Two posts, one in each flank, hold up the top deck of a patrol robot, from which a camera globe hangs. Heights are from the floor and x from the robot's middle: the post stands on a deck face at 686.35 mm, centred at x 280, and meets the underside of the top deck at 1,161 mm, centred at x 196, both at mid-depth; each deck has two holes for M6 screws there, 20 mm apart fore and aft. A funnel round the globe reaches out to x 205 at a height of 1,019 mm, and warning lamps come in to x 305 at 700 mm and x 260 at 1,008 mm. People may push the globe with 200 N at 1,022 mm, fore and aft, shared by both posts. We build 120 a year.

From x 280 to 196 over 474.65 mm the post must lean 10 degrees, which makes it 482 mm long and keeps it between funnel and lamps. I saw it from 38.1 by 19.05 mm aluminium bar, with both ends mitred so that they seat flat on the decks.

The wide side lies fore and aft, along the push. Each post takes 100 N at 336 mm above its foot, so 34 N m; over 19.05 × 38.1²/6 = 4,609 mm³ that is 7 MPa. Strength is no issue. The width is there to hold two M6 threads 20 mm apart, and the thin side fits the gap.

The threads run square to the mitred ends, so the screws pull straight through the decks. They are 16 mm deep, and the core holes end at 19.3 mm. Over that depth a hole drifts 3.4 mm toward one face and still leaves more than 3 mm of wall.

The model, in OpenSCAD:

```openscad
// Upper post, drawn with its length along z and the origin in the middle of its
// foot, at x 280 and 686.35 mm above the floor. y runs fore and aft; in the robot
// the post leans 10 degrees toward -x, the robot's middle, and the other post is
// the same part turned half round.

$fn = 96;
eps = 0.01;

THIN_WALL = 3;
SEAM = 1;
GLOBE_Z = 1022;
GLOBE_FLAT = 134;
CEILING = GLOBE_Z + GLOBE_FLAT + SEAM;
DECK_T = 6.35;
UPPER_Z = 680;
TOP_Z = CEILING + THIN_WALL + SEAM;
UPPER_TOP = UPPER_Z + DECK_T;
BAR_T = 19.05;
BAR_W = 38.1;
BAR_LEAN = 10;
BAR_SCREWS = 20;
BAR_THREAD = 16;
BAR_L = (TOP_Z - UPPER_TOP) / cos(BAR_LEAN);

// Bar with both ends cut level for the leaning post
module bar() {
    x = BAR_T / 2;
    rise = x * tan(BAR_LEAN);
    rotate([90, 0, 0])
        linear_extrude(BAR_W, center = true)
            polygon([[-x, rise], [x, -rise], [x, BAR_L - rise], [-x, BAR_L + rise]]);
}

// Pair of screw holes, going down from z = 0
module screw_holes() {
    for (y = [-BAR_SCREWS / 2, BAR_SCREWS / 2])
        translate([0, y, 0]) {
            translate([0, 0, -BAR_THREAD])
                cylinder(r = 3, h = BAR_THREAD + eps);
            translate([0, 0, -BAR_THREAD - 3.3])
                cylinder(r = 2.5, h = BAR_THREAD + 3.3);
        }
}

difference() {
    bar();
    rotate([0, 180 + BAR_LEAN, 0])
        screw_holes();
    translate([0, 0, BAR_L])
        rotate([0, BAR_LEAN, 0])
            screw_holes();
}
```
